Design the compartment of a hospital delivery robot: a tub open only at the front. It carries 10 kg, takes a box 250 × 250 × 160 mm high, holds half a litre of spilled liquid on the level and is wiped daily with alcohol.

The datum is the robot's upright axis, at the level of the two ribs the tub stands on. The ribs are 8 mm wide, at x = ±80 mm.

- **Behind:** two posts, front faces at y = 140 mm, x = ±60 mm. M5 screws come through them 170 mm up.
- **Sides:** posts leave 326 mm between them.
- **Above:** a crossbeam at 217 mm.
- **Front:** a curved frame of 210 mm inner radius, with a 280 × 184 mm opening, corners R15, lower edge at 14 mm. Its M3 screws sit at ±45°, at heights of 36 and 176 mm. The tub alone carries it, so it moves with the tub.

Temperature may vary by 20 K. 400 a year.

A one-piece tub has no seams to leak or hold dirt. At 400 a year rotational moulding suits it: the mould is cheap, and HDPE resists alcohol. It is moulded as a shut box, and the mouth is routed afterwards.

Outside it is 320 mm wide and 212 mm high, which leaves 3 mm at each side post and 5 mm under the beam. The front follows the frame's 210 mm radius, and the back stands at 139 mm, 1 mm off the posts for the heads of the rivet nuts. The walls are 4 mm.

The mouth starts at 14 mm, so a lip of 10 mm remains. Over a floor of about 0.099 m² it holds more than 0.9 litre.

Shallow beads, 3 mm high and two in each, keep the floor and roof flat. Inner edges are rounded by 6 mm for wiping.

Only the back is fixed to the posts. The tub then grows forward, by 349 × 0.00016 × 20 = 1.1 mm, instead of buckling.

The part in build123d (millimetres):

```python
"""Liner. A compartment in one piece, shut all round but for its mouth."""

from build123d import *

BASE_R = 250
REAR_POST_X = 60
REAR_POST_Y = 150
ROOM_W = 320
ROOM_BACK = 139
ROOM_FRONT_R = 210
ROOM_H = 212
ROOM_WALL = 4
ROOM_R, ROOM_CHEEK_R, ROOM_EDGE_R, ROOM_NUT_Z, ROOM_NUT_D = 40, 15, 10, 170, 7
BEAD_X, BEAD_Y, BEAD_L, BEAD_R, BEAD_H = 50, -35, 260, 30, 3  # keep its floor and roof flat
MOUTH_W, MOUTH_H, MOUTH_R, ROOM_LIP = 280, 184, 15, 10  # the lip holds back over 0.9 litre
MOUTH_SCREW_ANGLE = 45
MOUTH_SCREW_Z = 70
CLEAR = {3: 3.4, 4: 4.5, 5: 5.5, 6: 6.6, 8: 8.5, 10: 10.5}  # clearance holes
HIGH = (Align.CENTER, Align.CENTER, Align.MAX)
SIDES = (-1, 1)


def corners(x, y):
    return [(i * x, j * y) for j in SIDES for i in SIDES]


def facing(azimuth):
    """The upright plane through the robot's axis that looks out along this azimuth."""
    return Plane.XZ.rotated((0, 0, azimuth))


def bores(places, d, depth):
    with Locations(*places):
        Cylinder(d / 2, depth, align=HIGH, mode=Mode.SUBTRACT)


def around(x, y, places):
    return [(x + a, y + b) for a, b in places]


def pair(x):
    return [(-x, 0), (x, 0)]


REAR_POSTS = around(0, REAR_POST_Y, pair(REAR_POST_X))


def bead(radius):
    with BuildPart() as rod:
        with BuildSketch():
            SlotCenterToCenter(BEAD_L, 2 * radius, rotation=90)
            split(bisect_by=Plane.YZ)
        revolve(axis=Axis.Y)
    return rod.part


def room_body(inset):
    """The solid under a liner's skin: round at the door, with every edge rounded for wiping."""
    with BuildPart() as body:
        with BuildSketch(Plane.XY.offset(inset)) as outline:
            with Locations((0, ROOM_BACK - inset)):
                RectangleRounded(ROOM_W - 2 * inset, 2 * BASE_R, ROOM_R - inset, align=(Align.CENTER, Align.MAX))
            with BuildSketch(mode=Mode.INTERSECT):
                Circle(ROOM_FRONT_R - inset)
                Rectangle(2 * BASE_R, BASE_R, align=(Align.CENTER, Align.MIN))
            fillet([v for v in outline.vertices() if v.Y < 0 and abs(v.X) > MOUTH_W / 2], ROOM_CHEEK_R - inset)
        extrude(amount=ROOM_H - 2 * inset)
        fillet(body.edges().filter_by(Plane.XY), ROOM_EDGE_R - inset)
        with Locations(*((x, BEAD_Y, ROOM_H / 2 + z) for x, z in corners(BEAD_X, ROOM_H / 2 + BEAD_R - BEAD_H))):
            add(bead(BEAD_R + inset), mode=Mode.SUBTRACT)
    return body.part


def room_mouth():
    with BuildSketch() as mouth:
        with Locations((0, ROOM_WALL + ROOM_LIP + MOUTH_H / 2)):
            RectangleRounded(MOUTH_W, MOUTH_H, MOUTH_R)
    return mouth.sketch


ROOM_NUTS = [facing(180).location * Pos(x, ROOM_NUT_Z, ROOM_BACK) for x, _ in REAR_POSTS]


def mouth_screws(radius, middle=0):
    return [facing(a).location * Pos(0, middle + z, radius) for a, z in corners(MOUTH_SCREW_ANGLE, MOUTH_SCREW_Z)]


with BuildPart() as liner:
    add(room_body(0))
    add(room_body(ROOM_WALL), mode=Mode.SUBTRACT)
    with BuildSketch(facing(0)):
        add(room_mouth())
    extrude(amount=BASE_R, mode=Mode.SUBTRACT)
    bores(ROOM_NUTS, ROOM_NUT_D, ROOM_WALL)
    bores(mouth_screws(ROOM_FRONT_R, ROOM_H / 2), CLEAR[3], 2 * ROOM_WALL)

result = liner.part
```
